This cover closes the rear of a servo motor over its encoder. Distances run back from the motor's mounting face, and heights from the shaft axis.

- The housing's end face slants by 17 degrees. It crosses the axis at 183 mm and lies further back toward the top.
- Its outline is a 142 mm square with corners scooped at R42, leaving flats 84 mm wide on top and 80 mm elsewhere. Four side channels, 16 mm wide and centred 36 mm above and below the axis, must stay open.
- M5 threads, parallel to the shaft, lie 30 mm to each side and 64 mm above and below.
- A 1 mm rubber gasket must be held at 0.8 mm.
- The joint must earth the cover.
- The encoder is 46 mm across and ends at 204 mm. Its cable leaves upward.
- An air plate passes 71.6 mm above the axis.
- Hosing to IP65, and knocks.
- 3,000 a year.

The cover is a thin shell with a slanted mouth and an uneven back, needed 3,000 times a year. Die-cast A380 gives that shape with 3 mm walls and stands knocks. The die parts along the slant, so the inside draws straight out.

Only the middle has to clear the encoder. A hump 89 mm wide runs back to 215 mm, which leaves 8 mm between the encoder and the inner wall. The shoulders beside it stop at 208 mm and sweep forward lower down.

Four machined feet at the screws stand 0.8 mm proud of the gasket's face. They stop the joint at a 20 percent squeeze, whatever the screw torque, and they carry the earth contact.

The upper screws are countersunk, and the lower heads sit in open recesses. Both pairs clamp about 5.5 mm of metal, so one screw length serves all four.

The part in build123d (millimetres):

```python
"""Rear cover.

The origin lies on the shaft axis, in the motor's mounting face. y is up and z runs forward, so distances back are negative.
"""

import math
from build123d import *

CLEAR = {3: 3.4, 4: 4.5, 5: 5.5}  # clearance holes
SUNK = {3: 6.72, 5: 11.2}  # ISO 10642 heads
STOCK = 0.5
DRAFT, DRAFT_IN = 1.5, 3  # of the inside, and of the upper screw recesses
GASKET_GAP = 0.8
FRAME = 142
HALF = FRAME / 2
SIDE_FLAT, SCOOP_R, RAIL = 40, 42, 42  # half the side's flat, the corner scoops, half the top's flat
SCOOP_AT = (HALF + SIDE_FLAT + math.sqrt(2 * SCOOP_R**2 - (HALF - SIDE_FLAT) ** 2)) / 2
SLANT, SLANT_Z = 17, -183  # the angle of the housing's end face, and its place on the axis
CHANNEL_W = 16
CHANNEL_Z = -144.5
TIE_AT = (61, 36)
BACK_Z, HUMP_W, HUMP_R, COVER_EDGE = -215, 89, 22, 6
SHOULDER_Z, SHOULDER_R, SHOULDER_Y = -208, 60, -8  # the shoulders sweep forward below this height
COVER_RIB = [(-44.5, -194), (-45, -212), (-60, -198.5), (-60, -177)]  # carries each lower scoop back along the hump: y and z
COVER_SCREW, COVER_NOTCH, FOOT_Z = (30, 64), 7, -169
COVER_WALL, COVER_DRAFT = 3, 0.75
COVER_STOP = (26, 63)  # beyond this corner on the slant, the screw feet bear on the housing


def mirrored(spots):
    return [(a, side * b) for a, b in spots for side in (-1, 1)]


def across(spots):
    return [(side * a, b) for a, b in spots for side in (-1, 1)]


def slant_at(y):
    return SLANT_Z - y * math.tan(math.radians(SLANT))


TIES = mirrored(across([TIE_AT]))
COVER_UPPER = across([COVER_SCREW])
COVER_LOWER = [(x, -y) for x, y in COVER_UPPER]
SLANT_FACE = Plane((0, 0, SLANT_Z), (1, 0, 0), (0, math.sin(math.radians(SLANT)), math.cos(math.radians(SLANT))))
CUT, KEEP = Mode.SUBTRACT, Mode.INTERSECT


def prism(sketch, start, end, draft=0, on=Plane.XY):
    """A sketch extruded from one level to another, narrowing by the draft."""
    with BuildPart() as feature:
        extrude(sketch, amount=abs(end - start), dir=(0, 0, 1), taper=draft)
    return on.offset(start).location * (feature.part if end > start else feature.part.mirror(Plane.XY))


def turned(profile):
    """A closed profile of (diameter, z), revolved about z."""
    with BuildPart() as feature:
        with BuildSketch(Plane.XZ):
            with BuildLine():
                Polyline(*[(d / 2, z) for d, z in profile], close=True)
            make_face()
        revolve(axis=Axis.Z)
    return feature.part


def discs(spots, d):
    with BuildSketch() as sketch:
        with Locations(*spots):
            Circle(d / 2)
    return sketch.sketch


def tiles(spots, length, width, radius):
    with BuildSketch() as sketch:
        with Locations(*spots):
            RectangleRounded(length, width, radius)
    return sketch.sketch


def plan(back, front, width, back_r, front_r=None):
    """A rectangle from back to front, centred across, with rounded corners."""
    with BuildSketch() as sketch:
        with Locations(((back + front) / 2, 0)):
            Rectangle(front - back, width)
        fillet(sketch.vertices().group_by(Axis.X)[0], back_r)
        fillet(sketch.vertices().group_by(Axis.X)[-1], front_r or back_r)
    return sketch.sketch


def holes(spots, d, start, end, on=Plane.XY):
    add(prism(discs(spots, d), start, end, on=on), mode=CUT)


def countersinks(spots, d, mouth, level, way, on=Plane.XY):
    """90 degree mouths on holes that run from level along way."""
    cone = turned([(0, level), (mouth, level), (d, level + way * (mouth - d) / 2), (0, level + way * (mouth - d) / 2)])
    add([on.location * Pos(*spot) * cone for spot in spots], mode=CUT)


def channels(grow=0):
    """The four bolt channels, open to the sides."""
    with BuildSketch() as sketch:
        with Locations(*[(x + math.copysign(CHANNEL_W, x), y) for x, y in TIES]):
            SlotCenterToCenter(2 * CHANNEL_W, CHANNEL_W + 2 * grow)
    return sketch.sketch


def screw_corners(spots, grow=0):
    """The cover's screw recesses, open to the side and to the top or bottom."""
    reach = HALF / 2 - COVER_NOTCH
    return tiles([(x + math.copysign(reach, x), y + math.copysign(reach, y)) for x, y in spots], HALF + 2 * grow, HALF + 2 * grow, COVER_NOTCH + grow)


def body_outline(inset=0):
    """The square with its four scooped corners."""
    with BuildSketch() as sketch:
        Rectangle(FRAME - 2 * inset, FRAME - 2 * inset)
        with GridLocations(2 * SCOOP_AT, 2 * SCOOP_AT, 2, 2):
            Circle(SCOOP_R + inset, mode=CUT)
        Rectangle(2 * (RAIL - inset), HALF - inset, align=(Align.CENTER, Align.MIN))
    return sketch.sketch


def cover_back(inset):
    """The cover's back: two swept shoulders, and between them the hump over the encoder."""
    front = slant_at(-HALF) + SHOULDER_R
    bodies = []
    for width, back, low, radius in ((FRAME, SHOULDER_Z, SHOULDER_Y - SHOULDER_R, SHOULDER_R), (HUMP_W, BACK_Z, -HALF, HUMP_R)):
        with BuildPart() as body:
            with BuildSketch(Plane.YZ) as side:
                with Locations((low + inset, back + inset)):
                    Rectangle(2 * FRAME, front - back, align=Align.MIN)
                fillet(side.vertices().group_by(Axis.X)[0].sort_by(Axis.Y)[0], radius - inset)
            extrude(amount=FRAME, both=True)
            add(prism(plan(inset - width / 2, width / 2 - inset, 4 * FRAME, 1), back, front, -1), mode=KEEP)
            fillet(body.edges().filter_by(lambda e: abs(e.center().X) > 1 and e.center().Y < FRAME and e.center().Z < front - 1), COVER_EDGE - inset)
        bodies.append(body.part)
    return bodies


def cover_outline(inset=0):
    with BuildSketch() as sketch:
        add(body_outline(inset))
        add(channels(inset), mode=CUT)
        if inset:
            add(screw_corners(COVER_UPPER + COVER_LOWER, inset), mode=CUT)
        fillet(sketch.vertices(), 2 if inset else 1)
    return sketch.sketch


def cover_casting():
    front = slant_at(-HALF) + 1
    shoulders, hump = cover_back(0)
    with BuildPart() as room:
        add(cover_back(COVER_WALL))
        add(prism(cover_outline(COVER_WALL), front, BACK_Z, DRAFT), mode=KEEP)
    with BuildPart() as casting:
        add(hump)
        add(prism(screw_corners(COVER_UPPER, 0.3), BACK_Z, SHOULDER_Z, DRAFT_IN), mode=CUT)
        add(shoulders)
        with BuildSketch(Plane.YZ) as rib:
            Polygon(*COVER_RIB[::-1], align=None)
            fillet(rib.vertices().sort_by(Axis.Y)[0], 2)
        extrude(amount=HALF, both=True)
        add(prism(cover_outline(), front, BACK_Z - 1, COVER_DRAFT), mode=KEEP)
        add(prism(screw_corners(COVER_LOWER, 0.6), BACK_Z, FOOT_Z, COVER_DRAFT), mode=CUT)
        with BuildSketch(Plane.YZ):  # bevel under the air plate
            with Locations((HALF, BACK_Z)):
                Rectangle(3.5, 3.5, rotation=45)
        extrude(amount=HALF, both=True, mode=CUT)
        split(bisect_by=SLANT_FACE.offset(STOCK), keep=Keep.BOTTOM)
        add(room.part, mode=CUT)
    return casting.part


with BuildPart() as cover:
    add(cover_casting())
    split(bisect_by=SLANT_FACE, keep=Keep.BOTTOM)
    with BuildSketch(SLANT_FACE):  # the gasket's face lies behind the four feet, which set its squeeze and earth the cover
        Rectangle(2 * COVER_STOP[0], 2 * FRAME)
        Rectangle(2 * FRAME, 2 * COVER_STOP[1])
    extrude(amount=-GASKET_GAP, mode=CUT)
    holes(COVER_UPPER + COVER_LOWER, CLEAR[5], BACK_Z, CHANNEL_Z)
    countersinks(COVER_UPPER, CLEAR[5], SUNK[5], SHOULDER_Z, 1)

result = cover.part
```
